A carbon spring foot needs a soft body so that it fills a shoe and does not cut it.

Datum: the leg tube's axis at ground level; x forward, z up.
- Toe spring: 62 mm wide, 5 mm thick at its end. Underside at z = 19 under the ball (x = 142 to 152), rising to 26.4 at its tip, x = 191.
- Heel spring: 46 mm wide, 5 mm thick. Underside at z = 26.5 from its tip at x = -49 to x = -22. Both springs' tips have corners of 18 mm radius.
- Shoe, right, EU 43: room from x = -64 to 218, 97 mm wide at the ball; footbed at 21.5 under the heel and 13 under the ball.
- Four set screws near the ankle, at z = 101, face front, back and sides; keys come in from outside, 14° from below.
- 1,600 N at each step, on heel, then ball. The springs' ends must not wander.
- Goes on and off by hand. Rain, sweat, -10 to 40 °C. 3,000 a year.

The shell has to be soft enough to stretch over a 62 mm spring, yet bear 1,600 N. EPDM rubber does that and stands weather and cold. It is moulded in one piece, 267 mm long and 92 mm wide, inside the shoe's room.

The sides only keep shape, so they are 2.4 mm thick. Under heel and ball the sole is solid, 5 to 6 mm, and each spring lies on it with its whole width. At the heel that is 1,600 N on 27 x 46 mm less the rounded corners, about 1,100 mm², or 1.5 MPa.

Two upright ribs in the toe, 2.5 mm thick, are notched for the spring's tip. At the heel a solid lip, 9 mm thick, covers the last 13 mm of the other spring. Both pockets have 0.3 mm of play, and the toe's has 0.6 mm lengthwise, so the ends can be pushed in. The heel spring's end is held all round, but the ribs hold the toe spring's only up, down and lengthwise. Beside it 8 to 10 mm would lie free to each wall, and the notches meet only its nearly flat front, so with ribs alone it could wander sideways. A block of rubber therefore fills that room on each side: from 31.3 mm off the middle out to the wall, from x = 165 to 180, and up to z = 29. That leaves the end 0.3 mm of play to each side.

The top is open round the ankle. Its rim dips to about 83 mm at the back and 88 to 91 mm at the sides, and in front it lies about 62 mm ahead of the axis. Straight keys reach the set screws at the back and sides. In front they don't: the key's line is at z = 88 where the rim stands at 94, and runs into the instep from inside. That screw is turned with the short arm of an L-key, about 25 mm long, which has room from the screw's face at x = 22 to the rim at 62. For a straight key or a torque wrench the shell comes off.

CAD program (build123d, mm):

```python
"""Foot shell."""

import math
from bisect import bisect
from itertools import accumulate
from build123d import *

SIDES = (1, -1)  # inner, outer
GROUND = -438
ANKLE_Z = -365
ADAPTER_BOTTOM = 3
TOE_T, HEEL_T = (8, 6.5, 5, 5), (5, 5.5, 6.5)  # carbon leaves, straight by straight
TOE_START = (-26, ANKLE_Z - GROUND + ADAPTER_BOTTOM - TOE_T[0])
TOE_PATH = [(48, -28, 40), (78, 28, 68), (10, 14, 68), (25, 0, 0)]  # the underside: a straight, then a bend's angle and radius
HEEL_PATH = [(27, 16, 48), (52.5, -44, 40), (40, 0, 0)]
HEEL_W, HEEL_END = 46, 78  # its front end, along the toe spring's slope
SHELL = [  # along, outer side, inner side, sole, top, fullness above and below, height of the widest line
    (-59, -31, 31, 21.5, 112, (2.6, 8), 86), (-26, -33, 33, 21.5, 112, (2.6, 8), 86), (10, -33, 33, 21, 110, (2.6, 7), 78), (45, -37, 34, 19, 102, (2.4, 5.5), 50), (80, -42, 39, 16, 86, (2.4, 5), 32),
    (115, -46, 44, 13, 67, (2.4, 5), 30), (145, -46, 46, 13, 56, (2.6, 5), 30), (172, -42, 44, 16.5, 54, (2.8, 5), 33), (208, -36, 39, 24, 53, (2.8, 4), 38)]
SHELL_WALL, SHELL_RIM = 2.4, [(-70, 78), (-52, 86), (-22, 95), (0, 91), (25, 88), (45, 89), (62, 94), (72, 112)]  # the rim dips for a straight key at the back and sides; in front there is room for a short one
SHELL_HEEL = (1.8, 4)
TOE_END = (3, 3)
TOE_RIB_X, TOE_RIBS, RIB_T, HEEL_LIP_X, HEEL_LIP_T, POCKET_PLAY = 180, (-18, 18), 2.5, -36, 9, 0.3
TOE_BLOCK_X, TOE_BLOCK_TOP = 165, 29  # a block on each side, from here to where the ribs start, keeps the toe spring's end from wandering


def even(rows, count):
    """Rows at even steps, on curves that pass through the given ones and never overshoot them."""
    steps = [math.hypot(b[0] - a[0], max(abs(v - u) for u, v in zip(a[1:5], b[1:5]))) for a, b in zip(rows, rows[1:])]
    rates = [[(v - u) / h for u, v in zip(a, b)] for a, b, h in zip(rows, rows[1:], steps)]
    slopes = [rates[0], *([2 * p * q / (p + q) if p * q > 0 else 0 for p, q in zip(a, b)] for a, b in zip(rates, rates[1:])), rates[-1]]
    out = []
    for i in range(count):
        s, k = i * sum(steps) / (count - 1), 0
        while k < len(steps) - 1 and s > steps[k]:
            s, k = s - steps[k], k + 1
        t, h = s / steps[k], steps[k]
        out.append([(1 + 2 * t) * (1 - t) ** 2 * a + t * (1 - t) ** 2 * h * p + t * t * (3 - 2 * t) * b + t * t * (t - 1) * h * q for a, b, p, q in zip(rows[k], rows[k + 1], slopes[k], slopes[k + 1])])
    return out


def foot_section(x, y0, y1, z0, z1, above, below, mid):
    y, half, edges = (y0 + y1) / 2, (y1 - y0) / 2, []
    for high, power in ((z1 - mid, above), (z0 - mid, below)):
        turns = [k * math.pi / 200 for k in range(201)]
        fine = [Vector(x, y + half * math.copysign(abs(math.cos(t)) ** (2 / power), math.cos(t)), mid + high * round(math.sin(t), 9) ** (2 / power)) for t in turns]
        run = [0, *accumulate((b - a).length for a, b in zip(fine, fine[1:]))]
        spots = [(bisect(run, s := run[-1] * k / 12) - 1, s) for k in range(1, 12)]
        points = [fine[0], *(fine[i] + (fine[i + 1] - fine[i]) * ((s - run[i]) / (run[i + 1] - run[i])) for i, s in spots), fine[-1]]
        edges.append(Edge.make_spline(points, [Vector(0, 0, way * high).normalized() * (run[-1] / 12) for way in SIDES], parameters=list(range(13)), scale=False))
    return Wire(edges)


def foot_body(rows, heel, wall=0.0):
    """A foot or shoe through its rows, rounded off at heel and toe; with wall, the room inside."""
    rows = [(x, y0 + wall, y1 - wall, z0 + wall, z1 - wall, *fullness, mid) for x, y0, y1, z0, z1, fullness, mid in rows]
    for way, squareness in zip(SIDES, (heel, TOE_END)):
        (tip, after, *rest), end = rows[::way], []
        depth = 0.92 * abs(after[0] - tip[0]) - wall
        for f in (0.12, 0.2, 0.3, 0.4, 0.5, 0.6, 0.7, 0.8, 0.87, 0.93, 0.97, 0.99, 1):
            into, (tall, deep) = depth * (1 - math.sqrt(1 - f * f)), (1 - (1 - f) ** power * 1.05 for power in squareness)
            _, y0, y1, z0, z1, above, below, mid = (a + (b - a) * (wall + into) / abs(after[0] - tip[0]) for a, b in zip(tip, after))
            y = (y0 + y1) / 2
            end.append((tip[0] + way * (wall + into), y + (y0 - y) * f, y + (y1 - y) * f, mid + (z0 - mid) * deep, mid + (z1 - mid) * tall, above, below, mid))
        rows = [*end, after, *rest][::way]
    return Solid.make_loft([foot_section(*row) for row in even(rows, 32)])


def over(line, reach=120):
    """All that lies above a curve through points (x, z)."""
    (x0, z0), (x1, z1) = line[0], line[-1]
    top = max(z for _, z in line) + reach
    with BuildPart(mode=Mode.PRIVATE) as room:
        with BuildSketch(Plane.XZ):
            with BuildLine():
                Spline(*line)
                Polyline((x1, z1), (x1, top), (x0, top), (x0, z0))
            make_face()
        extrude(amount=reach, both=True)
    return room.part


def rounded_outline(corners):
    """A polygon through (u, v, radius)."""
    with BuildSketch(mode=Mode.PRIVATE) as outline:
        Polygon(*[corner[:2] for corner in corners], align=None)
        for u, v, radius in corners:
            if radius:
                fillet(outline.vertices().sort_by_distance((u, v, 0))[0], radius)
    return outline.sketch


def leaf_legs(path, start):
    """For each straight of a leaf: the place of its underside's start, x along it."""
    legs = [start]
    for straight, angle, radius in path[:-1]:
        centre = math.copysign(radius, angle)
        legs.append(legs[-1] * Pos(straight, 0, centre) * Rot(0, -angle, 0) * Pos(0, 0, -centre))
    return legs


TOE_LEGS = leaf_legs(TOE_PATH, Pos(TOE_START[0], 0, TOE_START[1]))
SLOPE = TOE_LEGS[1]  # the toe spring's underside, where the heel spring lies against it
HEEL_LAST = leaf_legs(HEEL_PATH, Location())[-1]
HEEL = SLOPE * Pos(HEEL_END - HEEL_PATH[-1][0], 0, -HEEL_T[-1]) * HEEL_LAST.inverse()
TOE_W = 62
TOE_TIP_R = 18


def shell_beds():
    """The sole is 5 mm thick under heel and forefoot, and each leaf lies on it with its whole width."""
    (flat, angle, radius), ball, tip, heel = TOE_PATH[2], TOE_LEGS[2].position, (TOE_LEGS[-1] * Pos(60, 0)).position, HEEL.position
    bend, arch = ball.X + flat + radius * math.tan(math.radians(angle / 2)), heel.X + HEEL_PATH[0][0]
    return rounded_outline([(-80, 0, 0), (tip.X, 0, 0), (tip.X, tip.Z, 0), (bend, ball.Z, radius), (ball.X - 12, ball.Z, 20), (ball.X - 55, 5, 0), (arch + 70, 5, 0), (arch + 4, heel.Z, 20), (-80, heel.Z, 0)])


def shell_room():
    """The hollow of the shell: notched ribs and two side blocks in the toe, and a solid lip at the heel, take the springs' ends."""
    with BuildPart(mode=Mode.PRIVATE) as room:
        add(foot_body(SHELL, SHELL_HEEL, SHELL_WALL))
        with Locations(*[(TOE_RIB_X, y, 0) for y in TOE_RIBS]):
            Box(40, RIB_T, 60, align=(Align.MIN, Align.CENTER, Align.MIN), mode=Mode.SUBTRACT)
        with Locations((HEEL_LIP_X, 0, HEEL.position.Z + HEEL_T[0] + POCKET_PLAY + HEEL_LIP_T)):
            Box(40, 100, 40, align=(Align.MAX, Align.CENTER, Align.MAX), mode=Mode.SUBTRACT)
        for place, length, width, thickness in ((TOE_LEGS[-1], TOE_PATH[-1][0], TOE_W, TOE_T[-1]), (HEEL * Pos(HEEL_PATH[0][0], 0), HEEL_PATH[0][0], HEEL_W, HEEL_T[0])):
            with BuildSketch(place):
                RectangleRounded(2 * (length + POCKET_PLAY), width + 2 * POCKET_PLAY, TOE_TIP_R + POCKET_PLAY)
            extrude(amount=thickness + POCKET_PLAY)
        with Locations(*[(TOE_BLOCK_X, side * (TOE_W / 2 + POCKET_PLAY + 10), 0) for side in SIDES]):  # they reach out into the walls
            Box(TOE_RIB_X - TOE_BLOCK_X, 20, TOE_BLOCK_TOP, align=(Align.MIN, Align.CENTER, Align.MIN), mode=Mode.SUBTRACT)
        extrude(Plane.XZ * shell_beds(), amount=60, both=True, mode=Mode.SUBTRACT)
    return room.part


with BuildPart() as shell:
    add(foot_body(SHELL, SHELL_HEEL))
    add(shell_room(), mode=Mode.SUBTRACT)
    add(over(SHELL_RIM), mode=Mode.SUBTRACT)

result = shell.part
```
